Design the upper frame plate of a quadcopter, 12 mm above a similar plate. Together they carry 3.6 N of lift per motor. From the centre (x left, y aft, mm), 23 mm motor bells spin through it at (±104, −72) and (±81, 72). M2.5 bolts come at (±122.8, −82.4), (±106.9, −55.3), (±91.4, −83.3), (±99.8, 82.4), (±68.4, 83.3), (±83.9, 55.3), (±35.5, 18.5), (±38.5, −23.5), (±29, −51), (±23, 50), (±29.4, 10) and (±32.3, −17.8), and for roof posts at (±13, −55) and (±18, 29). Leg tabs 12 x 3 mm enter at (±32.7, −3.7), leaning 10° and toed 6°. A 30 mm wide battery lies on top, with a 12 mm strap at y = −12. Below, a 15.6 mm wide power socket from y = 1 to 19 rises 0.8 mm past the plate's underside, and fingers must reach the plugs behind it. Damper lips at (±42, −60) are pulled up from above. The motors' wires run between the plates and are laced to the arms with 0.8 mm cord. We need 200 a year.

Like any flat part in these numbers, this one is cheapest laser-cut, here from 2.5 mm acetal sheet. The bolts hold it parallel to the plate below, so each arm works as a shallow beam and can have a tapered slot that saves weight.

The bell openings are 25 mm, 1 mm clear all round, and their rims shield the spinning bells. A stepped window in the middle does two jobs. Its narrow front, 20 mm wide, lets the power socket rise into the plate's thickness without touching the battery. Its 54 mm wide part lets fingers reach the plugs once the battery is out.

The strap slots are 2.5 x 14 mm and start at the battery's flanks, so the strap pulls straight down. A 6 mm hole over each front damper admits the tool that draws its lip through. Further round holes give the electronics below some air.

The model, in FreeCAD:

```python
"""Upper plate."""

import math
import FreeCAD as App
import Part
from FreeCAD import Vector

SHEET, GEAR_SHEET = 2.5, 3  # frame plates; legs
SIDES = (1, -1)  # left, right
M25_HOLE = 2.7
LOWER_Z = 70
FRAME_GAP = 12
LOWER_TOP = LOWER_Z + SHEET
UPPER_Z = LOWER_TOP + FRAME_GAP
FRONT_X, REAR_X, MOTOR_Y, POD_SWEEP = 104, 81, 72, 29
FRONT_POD, REAR_POD = (FRONT_X, -MOTOR_Y, -POD_SWEEP), (REAR_X, MOTOR_Y, POD_SWEEP)
ROTORS = {  # x, y, heading of the pod, turning (1: anticlockwise from above), heading of the blades
    "front right": (-FRONT_X, -MOTOR_Y, 180 + POD_SWEEP, 1, 20),
    "rear right": (-REAR_X, MOTOR_Y, 180 - POD_SWEEP, -1, 115),
    "rear left": (*REAR_POD, 1, 45),
    "front left": (*FRONT_POD, -1, 25),
}
POD_CORNERS = [(27, 3.5, 3.5), (18, 8, 20), (9, 16, 14), (-1, 17.5, 6), (-8, 20, 3.2)]  # about the motor, x outward
POD_POSTS = [(21.5, 0), (-5.5, 16), (-5.5, -16)]
POD_TIE_SQUARE = 20.5
TIE_HOLE = 2
BELL_OPENING = 25
NOSE_CORNERS = [(8, -57.5, 7), (14, -72, 9), (50, -70, 100), (76, -74.5, 40)]
WAIST_CORNERS = [(97.5, -56.8, 15), (86, -61.5, 18), (62, -53.5, 40), (46, -32, 50), (38, 2, 80), (40.5, 27, 35), (55, 45, 35), (73, 52, 25)]
TAIL_CORNERS = [(66, 74, 12), (52, 61.5, 35), (25, 55, 80)]
ARM_SLOTS = [((53.5, -60.5, 9), (80, -68.5, 5)), ((39, 45.5, 6), (60, 57, 5))]  # the two round ends of each
ARM_TIE_HOLES = [(88, -63), (74, -72), (65, -56.5), (46, -67.5), (21, -68), (69, 57.5), (53.5, 60.5), (49, 42), (33.5, 54)]
CENTRE_POSTS = [(35.5, 18.5), (38.5, -23.5), (29, -51)]
TAIL_POSTS = [(23, 50)]  # their screws also hold a stop behind the battery
UPPER_HOLES = [(0, -43, 18), (0, -26, 10), (24, -36, 18), (23, 0, 8), (30, 37, 11)]  # air for the speed controller; the first lies over its serial plug
PLUG_WINDOW = [(10, -1, 3), (10, 7, 4), (27, 13, 4), (27, 25, 3), (12, 25, 3), (12, 38, 3)]  # fingers reach the rear plugs when the battery is out
KEY_HOLE = 6  # over each front damper, for the tool that draws its lip through
LEG_X, LEG_TOE, LEG_LEAN = 49, 6, 10
TONGUE_X, TAB_WIDE, SLOT_PLAY = -2, 12, 0.3  # the leg's tongue passes the lower plate, the tab on its end this one
LEAN = math.radians(LEG_LEAN)
TAB_SLOT_WIDE = GEAR_SHEET / math.cos(LEAN) + SHEET * math.tan(LEAN) + SLOT_PLAY
BLOCK_DEEP = 5.2
BLOCK_BOLT_PITCH = 28
BLOCK_BOLTS = [(-BLOCK_DEEP / 2, s * BLOCK_BOLT_PITCH / 2) for s in SIDES]
DAMPERS = [(42, -60), (22, 21.5)]
ROOF_POSTS = [(13, -55), (18, 29)]
BATTERY = (30, 96, 16)
STRAP_Y = -12
STRAP_SLOT = (2.5, 14, 1)


def both(points):
    """Each point and, off the centre line, its twin on the right."""
    return [(s * x, *rest) for x, *rest in points for s in (SIDES if x else (1,))]


def whole(half):
    return half + [(-x, y, r) for x, y, r in reversed(half)]


def about(place, points):
    x, y, heading = place[:3]
    c, s = math.cos(math.radians(heading)), math.sin(math.radians(heading))
    return [(x + u * c - v * s, y + u * s + v * c, *rest) for u, v, *rest in points]


def on_pods(points):
    return [p for pod in ROTORS.values() for p in about(pod, points)]


def square(side):
    return [(s * side / 2, t * side / 2) for s in SIDES for t in SIDES]


def leg_plane(side, out=0):
    """The leg's outer face, moved outward by out. Its normal points to +x on both sides."""
    toe = math.radians(LEG_TOE)
    aft = Vector(-side * math.sin(toe), math.cos(toe), 0)
    normal = Vector(math.cos(toe) * math.cos(LEAN), side * math.sin(toe) * math.cos(LEAN), side * math.sin(LEAN))
    return App.Placement(Vector(side * LEG_X, 0, 0) + normal * (side * out), App.Rotation(aft, normal.cross(aft), normal, "ZXY"))


def block_place(side):
    """x, y and heading of the block that holds a leg between the plates: where the middle of the tongue's inner face leaves the lower plate."""
    foot = leg_plane(side, -GEAR_SHEET).multVec(Vector(TONGUE_X, (LOWER_TOP + GEAR_SHEET * math.sin(LEAN)) / math.cos(LEAN), 0))
    return foot.x, foot.y, 90 - side * (90 - LEG_TOE)


def on_blocks(points):
    return [p for side in SIDES for p in about(block_place(side), points)]


FRAME_POSTS = on_pods(POD_POSTS) + both(CENTRE_POSTS)
FRAME_BOLTS = FRAME_POSTS + both(TAIL_POSTS) + on_blocks(BLOCK_BOLTS)


def prism(edges):
    return Part.Face(Part.Wire(edges)).extrude(Vector(0, 0, SHEET))


def outline(corners):
    points = [Vector(x, y, 0) for x, y, _ in corners]
    arcs = []
    for i, (x, y, radius) in enumerate(corners):
        corner = points[i]
        back = (points[i - 1] - corner).normalize()
        ahead = (points[(i + 1) % len(points)] - corner).normalize()
        half = back.getAngle(ahead) / 2
        inward = (back + ahead).normalize()
        reach = radius / math.tan(half)
        arcs.append((corner + back * reach, corner + inward * (radius / math.sin(half) - radius), corner + ahead * reach))
    edges = []
    for i, (start, middle, end) in enumerate(arcs):
        edges.append(Part.LineSegment(arcs[i - 1][2], start).toShape())
        edges.append(Part.Arc(start, middle, end).toShape())
    return prism(edges)


def discs(holes, d=None):
    return [Part.makeCylinder((d or hole[2]) / 2, SHEET, Vector(hole[0], hole[1], 0)) for hole in holes]


def tapered_slot(a, b):
    heading, spread = math.atan2(b[1] - a[1], b[0] - a[0]), math.acos((a[2] - b[2]) / 2 / math.dist(a[:2], b[:2]))

    def rim(end, angle):
        return Vector(end[0] + end[2] / 2 * math.cos(heading + angle), end[1] + end[2] / 2 * math.sin(heading + angle), 0)

    return prism([
        Part.Arc(rim(a, spread), rim(a, math.pi), rim(a, -spread)).toShape(),
        Part.LineSegment(rim(a, -spread), rim(b, -spread)).toShape(),
        Part.Arc(rim(b, -spread), rim(b, 0), rim(b, spread)).toShape(),
        Part.LineSegment(rim(b, spread), rim(a, spread)).toShape(),
    ])


pod = [(u, -v, r) for u, v, r in reversed(POD_CORNERS)] + POD_CORNERS
plate = outline(whole(NOSE_CORNERS + about(FRONT_POD, pod) + WAIST_CORNERS + about(REAR_POD, pod) + TAIL_CORNERS))

holes = discs(FRAME_BOLTS, M25_HOLE)
holes += discs(on_pods(square(POD_TIE_SQUARE)) + both(ARM_TIE_HOLES), TIE_HOLE)
up_the_leg = (UPPER_Z + SHEET / 2 + GEAR_SHEET / 2 * math.sin(LEAN)) / math.cos(LEAN)
for side in SIDES:
    for ends in ARM_SLOTS:
        holes.append(tapered_slot(*[(side * x, y, d) for x, y, d in ends]))
    middle = leg_plane(side, -GEAR_SHEET / 2).multVec(Vector(TONGUE_X, up_the_leg, 0))
    tab_slot_long = TAB_WIDE + SLOT_PLAY
    tab_slot = Part.makeBox(TAB_SLOT_WIDE, tab_slot_long, SHEET, Vector(middle.x - TAB_SLOT_WIDE / 2, middle.y - tab_slot_long / 2, 0))
    tab_slot.rotate(Vector(middle.x, middle.y, 0), Vector(0, 0, 1), side * LEG_TOE)
    holes.append(tab_slot)

holes += discs(on_pods([(0, 0)]), BELL_OPENING)
holes += discs(both(ROOF_POSTS), M25_HOLE)
holes += discs(both(UPPER_HOLES))
holes.append(outline(whole(PLUG_WINDOW)))
wide, long, radius = STRAP_SLOT
for x, y in both([((BATTERY[0] + wide) / 2, STRAP_Y)]):
    holes.append(outline([(x + s * wide / 2, y + t * long / 2, radius) for s, t in ((-1, -1), (1, -1), (1, 1), (-1, 1))]))
holes += discs(both(DAMPERS[:1]), KEY_HOLE)

result = plate.cut(holes)
Part.show(result)
```
